- Fixed axle of a belt-tensioning roller in a telescopic arm.
- It spans two parallel aluminium plates, each 8 mm thick, 34 mm apart.
- Each plate has an upright slot, 10.3 mm wide, in which the axle's centre can stand 12 to 28 mm above the plate's lower edge.
- From that edge a 4.5 mm hole runs up into each slot, in the middle of the plate's thickness.
- The roller runs on its own bearings, on a hub with a 10 mm bore that fills the space between the plates.
- The belt pulls the roller upward with up to 1,080 N, and at the same time sideways, along the plates, with up to 850 N. The setting may not rely on friction.
- Yearly need: 1,200.

The pin has to be pulled down against 1,080 N and stay where it is set. A screw up through each plate's edge hole does this, so the pin carries two M4 cross threads, 42 mm apart, in line with the middles of the plates. Each screw takes 540 N. The same screws keep the pin from turning and from sliding out.

The diameter is 10 mm, to suit hub and slots. The slots' flanks take the sideways pull. Both pulls together make √(1,080² + 850²) = 1,370 N, or 685 N at each plate. With the load spread along the hub, the bending stress in the middle is 685 × 12.6 / 98 = 88 MPa, which plain C45 takes easily. At the cross threads the bending moment is almost nil.

Bright bar already has the right diameter, so the pin is only sawn to 54 mm, 2 mm past each plate, then tapped in a jig and blackened.

CAD program (CadQuery, mm):

```python
"""Roller pin."""

import cadquery as cq

INNER_S = 4
GAP = 13
MIDDLE_S = 8
MIDDLE_T = INNER_S + GAP
MID_PLANE = MIDDLE_T + MIDDLE_S / 2
FIXED_T = MIDDLE_T + MIDDLE_S + GAP
CHEEK_S = 8
CHEEK_T = 2 * MID_PLANE - FIXED_T
ROLLER_PIN = 10
ROLLER_PIN_L = 54

CHEEK_GAP = FIXED_T - CHEEK_T
ROLLER_PIN_HOLES = [(0, k * (CHEEK_GAP + CHEEK_S) / 2) for k in (-1, 1)]

pin = (
    cq.Workplane("XY")
    .circle(ROLLER_PIN / 2)
    .extrude(ROLLER_PIN_L / 2, both=True)
    .copyWorkplane(cq.Workplane("XZ", origin=(0, -ROLLER_PIN / 2, 0)))
    .pushPoints(ROLLER_PIN_HOLES)
    .hole(4)
)

result = pin
```
